- Takes the slack out of a hand-driven 06B-1 chain that links two lift screws, by pressing on its outer side.
- Datum: outer line of the chain's rollers (y = 0) and the underside of the beam above (z = 0).
- Chain: centre at z = -11; rollers 6.35 mm, inner plates 5.72 mm apart and 8.2 high. The connecting link's pins stand up to 10 mm from the chain's centre.
- Beam flange: 25.9 mm behind the rollers, with two 5.5 mm holes 20 mm apart at z = -12.
- Travel: up to 25 mm toward the chain. The nearer sprocket's axis is 76 mm away.
- Push: about 230 N at the hardest cranking.
- Oiled monthly; 1,200 a year.

The chain slides over the shoe, so it is cast nylon, which needs no lubrication beyond the chain's own oil.

Only a rib touches the chain. It is 5 mm thick, runs between the inner plates and bears on the rollers; the upper plates rest on it, so the chain doesn't sag. The body stands 3 mm back. The plates rise 0.9 mm past the rollers, which leaves 2.1 mm, and the connecting link passes freely.

Pushed in by 25 mm, the chain leaves toward the sprocket at about 23 degrees. The ends fall away by 8 mm in 18, or 24 degrees, and are blended with a 30 mm radius, so no edge catches a roller.

The shoe is milled from both sides of the rib. Two M5 threads, 11 mm deep, take studs through the beam, whose nuts set and lock it.

CAD program (build123d, mm):

```python
"""Chain shoe. Takes up the lift chain. Its rib bears on the rollers at y = 0 and carries the upper plates, so that pin ends and connecting link
pass free; the beam's underside is z = 0."""

from build123d import *

SIDES = (-1, 1)
PITCH = {2.5: 0.45, 3: 0.5, 4: 0.7, 5: 0.8, 6: 1, 8: 1.25}  # ISO 261 coarse threads
COLUMN_T = 3
BEAM_TOP = 1260
LIFT_CHAIN_Z = 1246
SHOE_L, SHOE_W, SHOE_H, SHOE_RAMP, SHOE_R = 60, 19, 19, (18, 8), 30  # lift chain tensioners
SHOE_RIB = (3, 5)  # height and thickness of the rib that runs between the chain's inner plates
SHOE_RIB_Z = LIFT_CHAIN_Z - BEAM_TOP + COLUMN_T
SHOE_STUDS = 20
SHOE_STUD_Z = -12
SHOE_TAP = 11
BACK = (-90, 0, 0)
HANG = (Align.CENTER, Align.CENTER, Align.MAX)


def outline(points, plane=Plane.XY):
    """A face through corners (u, v) or (u, v, radius)."""
    with BuildSketch(plane) as face:
        Polygon(*[p[:2] for p in points], align=None)
        for p in points:
            if len(p) > 2:
                fillet(face.vertices().sort_by_distance((p[0], p[1], 0))[0], p[2])
    return face.sketch


def drill(way, places, d, depth):
    """Holes into a face that looks that way."""
    with Locations(*[Location(p, way) for p in places]):
        Cylinder(d / 2, depth, align=HANG, mode=Mode.SUBTRACT)


def tap(way, places, m, depth):
    """Blind threads, with the core hole three pitches deeper."""
    drill(way, places, m, depth)
    drill(way, places, round(m - PITCH[m], 1), depth + 3 * PITCH[m])


def shoe_blank():
    half, ramp, (rise, thick) = SHOE_L / 2, SHOE_RAMP, SHOE_RIB
    with BuildPart() as blank:
        for face, z, height in ((rise, -SHOE_H, SHOE_H), (0, SHOE_RIB_Z - thick / 2, thick)):
            extrude(outline([(-half, face + ramp[1]), (ramp[0] - half, face, SHOE_R), (half - ramp[0], face, SHOE_R),
                             (half, face + ramp[1]), (half, SHOE_W), (-half, SHOE_W)], Plane.XY.offset(z)), height)
    return blank.part


with BuildPart() as shoe:
    add(shoe_blank())
    tap(BACK, [(s * SHOE_STUDS / 2, SHOE_W, SHOE_STUD_Z) for s in SIDES], 5, SHOE_TAP)

result = shoe.part
```
